- Hangs one end of a pool robot's brush under the chassis and is its bearing.
- Datum: brush axis; z = 0 at the holder's inner end, z outboard; x up toward the chassis, in mm.
- Journal: from z = 0 to 29 and, at the driven end, beyond. It is 14 in diameter at z = 0 and tapers by 0.6° a side, to 13.4 at z = 29. The brush's flange ends at z = -0.3.
- Chassis: two boss faces at x = 34, y = ±14, z = 5.5, each for a 3.5 mm screw driven from below.
- The hull's side wall begins at z = 11.8 and comes down to x = 12; to the rear it reaches lower, and passes the axis at 12 mm.
- A wheel guard stands at z = 32.
- Load: up to 170 N, in any direction across the axis, when the drive jams; 110 rpm.
- Pool water and sand, no grease.
- 120,000 a year.

This piece is both bracket and bearing, so it needs stiffness and must keep its bore in water. PBT-GF30 does both, where nylon would swell. It is injection moulded.

The bearing is 14.3 mm in bore at its inner end, 20 mm outside and 29 mm long: 170 N / (14 x 29) is 0.4 MPa. The bore narrows with the journal, to 13.7 mm at the outer end, so the play is 0.3 mm all along. It runs out under the hull's side wall with 2 mm to spare. The flange must stay inside that wall, so it is only 11 mm deep, 3 mm thick and 37 mm wide.

Between them stands a web, 16 x 3 mm, with a 2.4 mm rib behind it. A sideways 170 N, 31 mm below the flange, bends the web to about 41 MPa. The bearing also stands out from the web. The rib stiffens it against vertical load, but hardly against the twist of a sideways one, so the jam load should be tested.

CAD program (build123d, mm):

```python
"""Brush holder. Its x points up to the flange.."""

import math
from build123d import *

CUT = Mode.SUBTRACT
UP = (0, 0, 1)
DRAFT = 1
FINE = 0.6  # draft of ribs, bores and deep walls
ROOT = 0.6
PLAY = 0.3  # on the diameter of bearings that run in pool water
SMALL_CLEAR = 3.9
WEB = 3
BRUSH_JOURNAL = 14
HOLDER_Y, HOLDER_LONG, HOLDER_D, HOLDER_TOP, HOLDER_FLANGE = 131, 29, 20, 34, 3
HOLDER_SCREWS, HOLDER_SCREW_Y = (-14, 14), 136.5


def slope(angle):
    return math.tan(math.radians(angle))


def rect(x0, x1, y0, y1):
    return [(x0, y0), (x1, y0), (x1, y1), (x0, y1)]


def outline(points, r=0, inset=0):
    """A closed outline, moved in by inset. Its corners are rounded to r, or to a point's third number."""
    ring = list(zip(points[-1:] + points[:-1], points, points[1:] + points[:1]))
    hand = math.copysign(1, sum(b[0] * c[1] - c[0] * b[1] for _, b, c in ring))
    corners = []
    for a, b, c in ring:
        come, go = Vector(b[0] - a[0], b[1] - a[1]).normalized(), Vector(c[0] - b[0], c[1] - b[1]).normalized()
        turn = math.atan2(come.cross(go).Z, come.dot(go))
        inward = Vector(0, 0, hand).cross(come + go).normalized()
        tip, radius = Vector(b[0], b[1]) + inward * (inset / math.cos(turn / 2)), b[2] if len(b) > 2 else r
        if radius:
            radius = max(radius - inset * math.copysign(1, hand * turn), 0.3)
            reach, sag = radius * math.tan(abs(turn) / 2), radius / math.cos(turn / 2) - radius
            corners.append((tip - come * reach, tip + (go - come).normalized() * sag, tip + go * reach))
        else:
            corners.append((tip,))
    edges = []
    for here, following in zip(corners, corners[1:] + corners[:1]):
        edges += [Edge.make_three_point_arc(*here)] if len(here) == 3 else []
        edges.append(Edge.make_line(here[-1], following[0]))
    return Wire(edges)


def block(points, z0, z1, draft=DRAFT, r=0, inset=0, on=Plane.XY):
    """An outline drawn from z0 to z1, narrowing by the draft."""
    foot = on.offset(z0) * outline(points, r, inset)
    if not draft:
        return Solid.extrude(Face(foot), on.z_dir * (z1 - z0))
    return Solid.make_loft([foot, on.offset(z1) * outline(points, r, inset + abs(z1 - z0) * slope(draft))], ruled=True)


def peg(at, d, length, draft=FINE, along=UP):
    """A round boss or core pin of diameter d at its foot."""
    foot = Plane(at, z_dir=Vector(along) * math.copysign(1, length))
    if not draft:
        return Solid.make_cylinder(d / 2, abs(length), foot)
    return Solid.make_cone(d / 2, d / 2 - abs(length) * slope(draft), abs(length), foot)


def turned(points, at=(0, 0, 0), along=UP, r=0):
    """A half section (radius, height) turned about an axis."""
    return Plane(at, z_dir=along) * Solid.revolve(Face(Plane.XZ * outline(points, r)), 360, Axis.Z)


def taper(length, draft=FINE):
    return length * slope(draft)


def corners(part, inside=True):
    """The sharp inside corners of a solid, or its sharp outside edges."""
    normals = {}
    for face in part.faces():
        for edge in face.edges():
            normals.setdefault(edge, []).append(face.normal_at(edge @ 0.5))
    return ShapeList(edge for edge, (a, *b) in normals.items() if b and a.get_angle(b[0]) > 30 and (a.cross(b[0]).dot(edge % 0.5) < 0) == inside)


def holder_holes():
    return [peg((HOLDER_TOP - HOLDER_FLANGE, y, HOLDER_SCREW_Y - HOLDER_Y), SMALL_CLEAR, 2 * HOLDER_FLANGE, 0, (1, 0, 0)) for y in HOLDER_SCREWS]


bore, wide, deep = (BRUSH_JOURNAL + PLAY) / 2, HOLDER_SCREWS[1] + 4.5, 2 * (HOLDER_SCREW_Y - HOLDER_Y)
with BuildPart() as holder:
    add(peg((0, 0, 0), HOLDER_D, HOLDER_LONG))
    add(block(rect(0, HOLDER_TOP - 1, -8, 8), 0, WEB, 0))
    add(block(rect(HOLDER_D / 2 - 1, HOLDER_TOP - 1, -1.2, 1.2), 0, deep - 1, FINE))
    with BuildSketch(Plane.XZ):
        Polygon((HOLDER_TOP, 0), (HOLDER_TOP, deep), (HOLDER_TOP - HOLDER_FLANGE + taper(deep), deep), (HOLDER_TOP - HOLDER_FLANGE, 0), align=None)
    extrude(amount=wide, both=True)
    fillet(corners(holder.part), ROOT)
    add(turned([(0, 0), (bore + 0.5, 0), (bore, 0.5), (bore - taper(HOLDER_LONG), HOLDER_LONG), (0, HOLDER_LONG)]), mode=CUT)
    add(holder_holes(), mode=CUT)

result = holder.part
```
